One frame carries an injector's fluid parts, about 3 kg, as a unit. Datum: its front, right and bottom faces; sizes run back, left, up.

On the chassis: M4 screws at 131.5/119, 132.5/14 and 20/69; 4 mm pins at 131.5/77 and 31.5/39; a nut to clear at 131.5/39.

In front: a pump with a 30 mm body at 41 left, 39.5 up, on M3 at 53 left, 60.3 up and 29 left, 18.7 up; a seat block on M3 at 99 and 87 left, 52.5 up; a lock plate on M3 at 77 and 59 left, 155.5 up, and from the right at 23.5 and 46.5 back. The lock presses 49 N between block and plate. A metering drive hangs on the right by M4 at 56.5 and 70.5 back, 90.5 up; its 50 mm head points forward at 27 left. Behind the front wall sits the lock's sensor, on M3 at 74 left, 139.5 up.

On the floor: a valve bracket on M3 at 47.5/131 and 40.5/72, where the chassis has 8 mm holes that clear nuts under the floor, and a circuit board on M3 at 54 and 119 back, 9.5 and 60.5 left.

A leak tray fills the front 29 mm beyond 93 left, and the front 59.5 mm beyond 138 left. Yearly: 2,000.

All these faces stand square to each other, so one blank of 2 mm galvanised steel, laser cut and folded up on three sides, holds them in register without a joint.

The front wall is cut low at the right, where the metering head passes, and only a strip 51 mm wide goes up to the lock plate. Alone it would sway. I fold its left edge back 9 mm, which raises its stiffness about tenfold over that height, from 34 to 340 mm⁴. The right wall also rises to the plate, which is screwed to both, so each wall holds the other in its weak direction.

The floor is notched for the leak tray. One pilot pin has a round hole of 4.1 mm, the other a slot in line with it, so the frame locates without binding. Nuts for pump and bracket are pressed into the sheet, because their backs can't be reached later.

The part in CadQuery (millimetres):

```python
"""Sampling frame. The lock plate ties the front wall's top to the right wall, so that each stiffens the other.

Drawn in its place in the product: x runs right, y back, z up. The brief's datum faces lie at x = 149 (right), y = 54.5 (front) and z = 12.5 (bottom).
"""

import math
import cadquery as cq

SIDES = (-1, 1)
PLINTH_SCREWS = [(-100, 100), (110, 186), (100, 385), (-100, 303)]
SHEET = 1
CHASSIS_Z = 11.5
FLOOR = CHASSIS_Z + SHEET
PILOT_D = 4
UNIT_PILOTS = [(72, 186), (110, 86)]
LEAK_BAY, LEAK_TONGUE = (56, 83.5), (-4.5, 11, 46, 114)  # the tray reaches back under valve and needle seat, and under the flush port
PLATE, UNIT_FRONT, UNIT_RIGHT = 2, 54.5, 149
UNIT_REAR, UNIT_SCREWS = 196, [(30, 186), (135, 187), (80, 74.5)]
LINK_BOARD_SCREWS = [(x, y) for x in (88.5, 139.5) for y in (108.5, 173.5)]
SEAT_BLOCK_Z = 58.5
SEAT_BLOCK_SCREWS = [(50, 65), (62, 65)]
LOCK_PLATE_Z = 165
LOCK_TOP = 171
LOCK_PLATE_SCREWS, LOCK_SENSOR = [(72, 168), (90, 168)], (75, 152)
LOCK_TIE_SCREWS, LOCK_PLATE_REAR = [(78, 168), (101, 168)], 108  # the frame's right wall holds the lock plate's far end
WALL_EDGE, WALL_FLANGE = 45, 9  # the front wall's folded left edge
PUMP, PUMP_SPAN, PUMP_LUGS = (108, 52), 24, 120  # its lugs stand aslant, where a driver reaches both screws
METER = (122, 63, 103)  # the rear face of the metering head, on its axis
HOUSING_SCREWS = (48, 62)
BRACKET_SCREWS = [(18, 102), (77, 95)]
CLINCH = {3: 4.2, 4: 5.4}  # holes for self-clinching nuts and standoffs


def polar(r, degrees):
    return r * math.cos(math.radians(degrees)), r * math.sin(math.radians(degrees))


def shifted(points, by):
    return [(u + by[0], v + by[1]) for u, v in points]


def fold(plane, start, end, corner, inward, t):
    """A quarter bend in sheet t, inner radius t, across a plane. corner: where the outer faces would meet; inward: the signs toward its centre."""
    (u, v), (i, j) = corner, inward
    cu, cv = u + 2 * t * i, v + 2 * t * j
    k = math.sqrt(0.5)
    way = -1 if plane == "XZ" else 1  # the normal of XZ points to the front
    return (
        cq.Workplane(plane)
        .workplane(offset=way * start)
        .moveTo(u, cv)
        .threePointArc((cu - 2 * t * k * i, cv - 2 * t * k * j), (cu, v))
        .lineTo(cu, v + t * j)
        .threePointArc((cu - t * k * i, cv - t * k * j), (u + t * i, cv))
        .close()
        .extrude(way * (end - start))
    )


PUMP_SCREWS = shifted([polar(s * PUMP_SPAN, PUMP_LUGS) for s in SIDES], PUMP)
WALL_HOLES, WALL_WINDOW = [(53, 88), (58, 88)], (73, 88, 35, 55)  # the two holes stand clear of the bend
BLOCK_TOP = 72

t, knee, flat, left = PLATE, FLOOR + 2 * PLATE, UNIT_RIGHT - 2 * PLATE, LEAK_TONGUE[1] + 1
low, high = BLOCK_TOP + 2.5, LOCK_PLATE_Z - 0.5

# A round hole for the first pilot pin, and a slot in line with it for the second.
(x0, y0), (x1, y1) = UNIT_PILOTS
pilot_hole = PILOT_D + 0.1
floor = (
    cq.Workplane("XY", origin=(0, 0, FLOOR))
    .polyline([
        (left, LEAK_BAY[1] + 1), (58, LEAK_BAY[1] + 1), (58, UNIT_FRONT + 2 * t),
        (flat, UNIT_FRONT + 2 * t), (flat, UNIT_REAR - 2 * t), (left, UNIT_REAR - 2 * t),
    ])
    .close()
    .pushPoints(UNIT_SCREWS).circle(4.5 / 2)
    .pushPoints(LINK_BOARD_SCREWS + BRACKET_SCREWS).circle(CLINCH[3] / 2)
    .pushPoints([PLINTH_SCREWS[1]]).circle(8 / 2)
    .pushPoints([UNIT_PILOTS[0]]).circle(pilot_hole / 2)
    .pushPoints([UNIT_PILOTS[1]])
    .slot2D(pilot_hole + 1.5, pilot_hole, math.degrees(math.atan2(y1 - y0, x1 - x0)))
    .extrude(t)
)

u0, u1, v0, v1 = WALL_WINDOW
window = (
    cq.Workplane(origin=(u0, UNIT_FRONT - 1, v0))
    .box(u1 - u0, t + 2, v1 - v0, centered=False)
    .edges("|Y").fillet(1.5)
)
front = (
    cq.Workplane("XZ", origin=(0, UNIT_FRONT, 0))
    .polyline([
        (58, knee), (141, knee), (141, PUMP[1]), (PUMP[0] + 18, PUMP[1] + 13),
        (PUMP[0] + 8, PUMP[1] + 22), (PUMP[0] - 4, 80), (96, 80), (96, LOCK_TOP),
        (WALL_EDGE, LOCK_TOP), (WALL_EDGE, high), (WALL_EDGE + 2 * t, high),
        (WALL_EDGE + 2 * t, low), (WALL_EDGE, low), (WALL_EDGE, SEAT_BLOCK_Z), (58, SEAT_BLOCK_Z),
    ])
    .close()
    .pushPoints([PUMP]).circle(30.6 / 2)
    .pushPoints(WALL_HOLES).circle(2.6 / 2)
    .pushPoints(SEAT_BLOCK_SCREWS + LOCK_PLATE_SCREWS).circle(3.4 / 2)
    .pushPoints(PUMP_SCREWS + [LOCK_SENSOR]).circle(CLINCH[3] / 2)
    .extrude(-t)
    .cut(window)
)
flange = (
    cq.Workplane(origin=(WALL_EDGE, UNIT_FRONT + 2 * t, low + t))
    .box(t, WALL_FLANGE - 2 * t, high - low - 2 * t, centered=False)
)

rear = (
    cq.Workplane(origin=(left, UNIT_REAR - t, knee))
    .box(141 - left, t, 56 - knee, centered=False)
)

right = (
    cq.Workplane("YZ", origin=(UNIT_RIGHT - t, 0, 0))
    .polyline([
        (64, knee), (188, knee), (188, 56), (138, 116), (LOCK_PLATE_REAR, 130),
        (LOCK_PLATE_REAR, LOCK_TOP + 2), (72, LOCK_TOP + 2), (72, 74), (64, 60),
    ])
    .close()
    .pushPoints([(METER[1] + s, METER[2]) for s in HOUSING_SCREWS]).circle(4.5 / 2)
    .pushPoints(LOCK_TIE_SCREWS).circle(3.4 / 2)
    .extrude(t)
)

result = (
    floor
    .union(fold("YZ", 58, 141, (UNIT_FRONT, FLOOR), (1, 1), t))
    .union(front)
    .union(fold("XY", low + t, high - t, (WALL_EDGE, UNIT_FRONT), (1, 1), t))
    .union(flange)
    .union(fold("YZ", left, 141, (UNIT_REAR, FLOOR), (-1, 1), t))
    .union(rear)
    .union(fold("XZ", 64, 188, (UNIT_RIGHT, FLOOR), (-1, 1), t))
    .union(right)
)
```
